A drone's nose camera hangs on four soft silicone balls, so that rotor vibration doesn't blur the picture. This piece carries the camera and hangs from the balls.

- Datum: the middle of the camera's base.
- The balls button into 6 mm holes in a 2 mm thick panel, at x = ±21, y = ±22. Their lips are 9 mm across.
- The camera weighs 110 g. Its round base, 50 mm across, bears on the underside. Two M4 screws enter it from above at x = ±14, y = 0.
- The balls must be free to move, and their lips must not touch the camera.
- It hangs outdoors, in rain and spray.
- One for each aircraft, 300 a year.

Balls and camera fix the thickness and the holes, which leaves the outline and the material. A flat plate does the job, so I laser cut it from 2 mm 5052-H32. That alloy stands rain well, and anodising protects it further. No tooling is needed.

The outline is 56 x 58 mm with 6 mm corners. It leaves 4 mm of metal between each ball's hole and the edge, and the 9 mm lips lie wholly on the plate. The lips stay 0.9 mm clear of the camera's base: their centres are 30.4 mm from the middle, less 4.5 and 25 mm.

The camera's holes are 4.5 mm, for clearance. Tumbling rounds the cut edges, which would otherwise nick the silicone as the balls are pulled through.

The model, in FreeCAD:

```python
"""Damper plate. Carries the camera, and hangs in the four dampers."""

import FreeCAD as App
import Part
from FreeCAD import Vector

CLEAR = {3: 3.4, 4: 4.5, 5: 5.5, 6: 6.6, 8: 9}
DAMPER_PLATE, DAMPER_PLATE_T, DAMPER_HOLE, DAMPERS = (56, 58, 6), 2, 6, [(x, y) for x in (-21, 21) for y in (-22, 22)]
GIMBAL_SCREWS = [(-14, 0), (14, 0)]
Z = Vector(0, 0, 1)


def drill(part, points, way, d, depth):
    return part.cut([Part.makeCylinder(d / 2, depth, Vector(*p), way) for p in points])


width, height, radius = DAMPER_PLATE
plate = Part.makeBox(width, height, DAMPER_PLATE_T, Vector(-width / 2, -height / 2, 0))
corners = [e for e in plate.Edges if e.BoundBox.ZLength > DAMPER_PLATE_T / 2]
plate = plate.makeFillet(radius, corners)
plate = drill(plate, [(x, y, 0) for x, y in DAMPERS], Z, DAMPER_HOLE, DAMPER_PLATE_T)
plate = drill(plate, [(x, y, 0) for x, y in GIMBAL_SCREWS], Z, CLEAR[4], DAMPER_PLATE_T)

result = plate
Part.show(result)
```
